In the knee linkage of a heat press, a pair of links joins the lever to the arm. At each end of the links the lever or arm needs a bearing that moves with it and turns on a fixed 11.95 mm shoulder; one design serves both places, so 4,000 are needed a year. From the centre plane, the links' inner faces are at ±25 mm. The lever's two 4 mm side plates reach ±18 mm and the arm's 3 mm tube walls reach ±20 mm. Handle bars beside the lever reach ±23 mm, and the links must never rub on them. The pivot axis lies 12 mm below the lever plates' top edge and 15 mm from the arm's upper and lower faces. At full clamp force the joint carries 9.1 kN while turning slowly, in grease.

One sleeve right across the joint gives the longest bearing and also spaces the links. I make it 48.6 mm long, which leaves 0.7 mm at each end for saw cut, weld position and paint. A link that slides over against it still clears the handle bar by 1.3 mm.

The bore is 12 mm on the 11.95 mm shoulder. Averaged over the length, 9,100 / (12 x 48.6) is only 16 MPa. An 18 mm outside diameter gives a 3 mm wall, and leaves 3 mm of lever plate above it and 6 mm of arm wall above and below.

Mild steel S235 welds easily into both the lever and the arm. The sleeve is sawn from thick tube with an 11 mm bore. After welding, a core drill opens it to 11.75 mm and a reamer finishes it to 12 mm, which removes the distortion. The bore stays free of paint.

CAD program (FreeCAD, mm):

```python
"""Short hub. z runs along the pivot axis from one end; the joint's centre plane is at z = 24.3."""

import FreeCAD as App
import Part
from FreeCAD import Vector

PLATE = 5
PIVOT_BORE = 12
SHORT_HUB_D = 18
HUB_PLAY = 0.7  # at each end of a hub: saw cut, plate gauge, weld jig and powder take up to 0.6
LINK_BOLT = 60
LINK_Y = LINK_BOLT / 2 - PLATE
SHORT_HUB = 2 * (LINK_Y - HUB_PLAY)

outside = SHORT_HUB_D
bore = PIVOT_BORE
length = SHORT_HUB

result = Part.makeCylinder(outside / 2, length).cut(Part.makeCylinder(bore / 2, length))
Part.show(result)
```
